- Top half of a cat toy's body, over gearbox, cell and board; 200,000 a year.
- Datum: middle of the wheel axis; x forward, y left, z up. It meets the lower shell at z = 0.
- Shared outline, round about x: radius 14 at x = -10, 17.1 at 1, 13.1 at 18, 7.1 at 32; front face at 36.1. Drums 26 mm across on the wheel axis end at y = ±19.3.
- Lower shell's lip: 0.6 high, outer face 0.72 under the skin.
- Board top: z = 0.8. Thread-forming 1.7 mm screws rise to z = 4.8 at (15.5, ±3.8) and 5.6 at (-11.8, ±7.8).
- Gear cases: flat tops at z = 8.1, y = ±10.2 to ±16.7.
- Cell: x = -9 to 11, top at z = 9.8, swells 0.8; its front cushion ends at x = 12. Its leads run forward over it at y = 0.
- Split openings: nose stem 7.8 x 4.3, tail sleeve 5.2, bearing noses 5.6.
- Load: 100 N down on the crown.

At 200,000 a year with this many inner features, one ABS moulding is the clear choice. It draws straight up from the seam, so the drum ends and the front face lean by 1° and the ribs by 0.6°.

The skin is 1.3 mm thick, and 1.2 mm on the drums. A rebate 0.7 mm deep takes the lip and leaves 0.1 mm above it, so the shells close on the seam.

Four bosses, 3.6 mm across at their ends, stop at the board's top and clamp it. Their 1.35 mm pilots are 5.4 mm deep, 0.6 mm past the longest screw.

Two 1 mm ribs at y = ±13.5 stand on the gear cases' flats. They hold the gearbox down and carry a push on the crown into it.

Ribs over the cell begin at z = 10.6, which leaves its 0.8 mm to swell. Two flat walls stand 0.6 mm ahead of the cushion and catch the cell in a crash. The gap between them lets the cell's leads through.

CAD program (FreeCAD, mm):

```python
"""Upper shell."""

import math
import FreeCAD as App
import Part
from FreeCAD import Vector

DRAFT = 1
FINE_DRAFT = 0.6
SLOPE = math.tan(math.radians(DRAFT))
FINE_SLOPE = math.tan(math.radians(FINE_DRAFT))
PLAY = 0.1
EGG = [(-18, 0), (-16, 7.6), (-10, 14), (1, 17.1), (10, 15.7), (18, 13.1), (26, 10), (32, 7.1), (37, 4.1)]  # x, radius
TIP_X, TIP_BLEND = 36.1, 0.5
WALL = 1.3
DRUM_R = 13
DRUM_W = 19.3
DRUM_WALL = 1.2
DRUM_BLEND = 1
LIP_OUT = 0.72
LIP_H = 0.6
NOSE_WALL_X = 33.1
TAIL_WALL_X = -16.2
FRONT_SCREW = (15.5, 3.8)
REAR_SCREW = (-11.8, 7.8)
BOSS_D, PILOT_D, PILOT_DEPTH = 3.6, 1.35, 5.4  # for 1.7 mm thread-forming screws
RIB_T = 1
CLAMP_RIB_Y = 13.5
CELL_RIB_X, CELL_RIB_Y = -5, 4.5
CELL_STOP_Y, CELL_STOP_Z, CELL_STOP_LEAD = (2.6, 7.5), 1.6, 1
STEM_W, STEM_H, STEM_R = 7.8, 4.3, 1
STEM_PLAY = 0.2
CASE_TOP = 8.1
BEARING_D = 5.6
BOARD_T = 0.8
CELL_X = -9
CELL_L = 20
CELL_T = 8
CELL_GAP = 0.6  # before the cushion
PAD_T = 1
CELL_Z = BOARD_T + PAD_T
FERRULE_D = 5.2
FERRULE_SQUEEZE = 0.1  # in the shells' hole

X_AXIS, Y_AXIS, Z_AXIS = Vector(1, 0, 0), Vector(0, 1, 0), Vector(0, 0, 1)


def pair(x, y):
    return [(x, y), (x, -y)]


CELL_STOP_X = CELL_X + CELL_L + PAD_T + CELL_GAP


def fair_curve(points, start, end):
    """A smooth curve through the points, with these directions at its ends."""
    start, end = Vector(start).normalize(), Vector(end).normalize()
    run = [0.0]
    for a, b in zip(points, points[1:]):
        run.append(run[-1] + (b - a).Length)
    knots = [run[0]] * 2 + run + [run[-1]] * 2
    # Cubic spline with unit speed at its ends: solve the tridiagonal system for the poles
    rows = [(points[0] + start * (run[1] / 3), 0.0)]
    for i in range(1, len(points) - 1):
        a, b, c, d, e = knots[i:i + 5]
        left = (d - c) ** 2 / ((d - b) * (d - a))
        right = (c - b) ** 2 / ((d - b) * (e - b))
        point, share = rows[-1]
        scale = 1 / (1 - left - right - left * share)
        rows.append(((points[i] - point * left) * scale, right * scale))
    poles = [points[-1], points[-1] - end * ((run[-1] - run[-2]) / 3)]
    for point, share in reversed(rows):
        poles.append(point - poles[-1] * share)
    poles.append(points[0])
    poles.reverse()
    curve = Part.BSplineCurve()
    curve.buildFromPolesMultsKnots(poles, [4] + [1] * (len(run) - 2) + [4], run, False, 3)
    return curve


def egg_curve(inset=0.0):
    """The body's outline in the XY plane, so far under the skin."""
    skin = fair_curve([Vector(x, r, 0) for x, r in EGG], Vector(0, 1, 0), Vector(1, -0.7, 0))
    if not inset:
        return skin
    length = skin.length()
    points, tangents = [], []
    for k in range(17):
        point, tangent = skin.getD1(skin.parameterAtDistance(length * k / 16))
        tangent.normalize()
        points.append(point + tangent.cross(Z_AXIS) * inset)
        tangents.append(tangent)
    return fair_curve(points, tangents[0], tangents[-1])


def egg(inset=0.0):
    """The body of revolution, so far under the skin."""
    curve = egg_curve(inset)
    tip = curve.EndPoint
    axis = Part.makePolygon([tip, Vector(tip.x, 0, 0), curve.StartPoint])
    profile = Part.Face(Part.Wire([curve.toShape()] + axis.Edges))
    # The seam of the surface lies underneath
    return profile.rotated(Vector(), X_AXIS, -90).revolve(Vector(), X_AXIS, 360)


def drafted_block(x0, x1, y0, y1, z0, z1, draft=DRAFT):
    """A block that stands on z0 and narrows toward z1."""
    d = (z1 - z0) * math.tan(math.radians(draft))
    # A wedge narrows along its y, which is then turned up
    block = Part.makeWedge(x0, z0, -y1, d - y1, x0 + d, x1, z1, -y0, -y0 - d, x1 - d)
    return block.rotated(Vector(), X_AXIS, 90)


def half_body(inset=0.0, drum_inset=0.0, rear=-25, front=TIP_X, base=0.0):
    """The upper half of egg and drums, with drafted ends, from the height base up."""
    drums = Part.makeCylinder(DRUM_R - drum_inset, 2 * DRUM_W + 4, Vector(0, DRUM_W + 2, 0), -Y_AXIS)
    half = egg(inset).fuse(drums)
    if not inset:
        drum = [f for f in half.Faces if isinstance(f.Surface, Part.Cylinder)]
        half = half.makeFillet(DRUM_BLEND, [e for f in drum for e in f.Edges if isinstance(e.Curve, Part.BSplineCurve)])
    half_width = DRUM_W - drum_inset - base * SLOPE
    half = half.common(drafted_block(rear, front, -half_width, half_width, base, 20))
    if not inset:
        end = max(half.Faces, key=lambda f: f.CenterOfMass.x)
        half = half.makeFillet(TIP_BLEND, [e for e in end.Edges if not isinstance(e.Curve, Part.Line)])
    return half


def room():
    return half_body(WALL, DRUM_WALL, TAIL_WALL_X, NOSE_WALL_X, -0.5)


def seam_outline(inset):
    """The egg's outline in the parting plane, so far under the skin."""
    curve = egg_curve(inset)
    tip = curve.EndPoint
    side = curve.toShape()
    front = Part.makeLine(tip, Vector(tip.x, -tip.y, 0))
    return Part.Face(Part.Wire([side, front, side.mirror(Vector(), Y_AXIS)]))


def seam_band(outer, inner, short, height):
    """The strip over the parting plane that the lip follows; it stops so far short of the tail, the nose and the drums."""
    up = Vector(0, 0, height)
    band = seam_outline(outer).extrude(up).cut(seam_outline(inner).extrude(up))
    spans = [(TAIL_WALL_X + short, -DRUM_R - short), (DRUM_R + short, NOSE_WALL_X - short)]
    boxes = [Part.makeBox(x1 - x0, 2 * DRUM_W, height + 2, Vector(x0, -DRUM_W, -1)) for x0, x1 in spans]
    return band.common(Part.makeCompound(boxes))


def seam_openings():
    """What is split between the shells: the nose's guide, the tail's hole and the seats of the gearbox."""
    width, height = STEM_W + 2 * STEM_PLAY, STEM_H + 2 * STEM_PLAY
    guide = Part.makeBox(TIP_X - NOSE_WALL_X + 2, width, height, Vector(NOSE_WALL_X - 1, -width / 2, -height / 2))
    guide = guide.makeFillet(STEM_R + STEM_PLAY, [e for e in guide.Edges if e.BoundBox.XLength > 1])
    hole = Part.makeCylinder((FERRULE_D - FERRULE_SQUEEZE) / 2, 3, Vector(TAIL_WALL_X + 0.5, 0, 0), -X_AXIS)
    seats = [
        Part.makeCylinder(BEARING_D / 2 + PLAY / 4, 3, Vector(0, y + 1.5, 0), -Y_AXIS)
        for y in (DRUM_W - 0.5, 0.5 - DRUM_W)
    ]
    return [guide, hole] + seats


def boss_ends():
    return [Vector(x, y, BOARD_T) for x, y in pair(*FRONT_SCREW) + pair(*REAR_SCREW)]


def cell_stop(side):
    """A flat wall before the cell, which takes it by its cushion in a crash."""
    y0, y1 = sorted(side * y for y in CELL_STOP_Y)
    stop = drafted_block(CELL_STOP_X, CELL_STOP_X + RIB_T + 0.3, y0, y1, CELL_STOP_Z, CELL_STOP_Z + 14, -FINE_DRAFT)
    lead = [
        e for e in stop.Edges
        if e.CenterOfMass.z < CELL_STOP_Z + 0.01 and e.CenterOfMass.x < CELL_STOP_X + 0.01
    ]
    return stop.makeChamfer(CELL_STOP_LEAD * 0.7, lead)


rebate = seam_band(LIP_OUT - PLAY / 2, WALL + 0.5, 0.4, LIP_H + PLAY)
openings = seam_openings()

# Screw bosses, which also press the board down
parts = [Part.makeCone(BOSS_D / 2, BOSS_D / 2 + 17 * FINE_SLOPE, 17, end) for end in boss_ends()]
# The rear ones are joined to the wall
web_w, web_z = BOSS_D - 0.6, BOARD_T + 0.4
for side, (x, y) in zip((1, -1), pair(*REAR_SCREW)):
    web = drafted_block(0, 4, -web_w / 2, web_w / 2, web_z, web_z + 10, -FINE_DRAFT)
    parts.append(web.rotated(Vector(), Z_AXIS, side * 140).translated(Vector(x, y, 0)))
# Ribs that hold the gearbox by its flats
for x, y in pair(0, CLAMP_RIB_Y):
    parts.append(drafted_block(-DRUM_R, DRUM_R, y - RIB_T / 2, y + RIB_T / 2, CASE_TOP, CASE_TOP + 8, -FINE_DRAFT))
# Ribs over the cell leave it room to swell, and its leads run between them
rib_z = CELL_Z + 1.1 * CELL_T
for x, y in pair(CELL_RIB_X, CELL_RIB_Y):
    parts.append(drafted_block(x, CELL_STOP_X + RIB_T / 2, y - RIB_T / 2, y + RIB_T / 2, rib_z, rib_z + 7, -FINE_DRAFT))
parts += [cell_stop(side) for side in (1, -1)]
inside = parts[0].multiFuse(parts[1:]).common(half_body(WALL / 2, DRUM_WALL / 2))

shell = half_body().cut(room()).cut(rebate)
shell = shell.fuse(inside).removeSplitter()
sink_r = PILOT_D / 2 + 0.3
for end in boss_ends():
    pilot = Part.makeCylinder(PILOT_D / 2, PILOT_DEPTH, end)
    sink = Part.makeCone(sink_r, 0, sink_r / math.tan(math.radians(82 / 2)), end)
    shell = shell.cut(pilot.fuse(sink))
for opening in openings:
    shell = shell.cut(opening)

result = shell.removeSplitter()
Part.show(result)
```
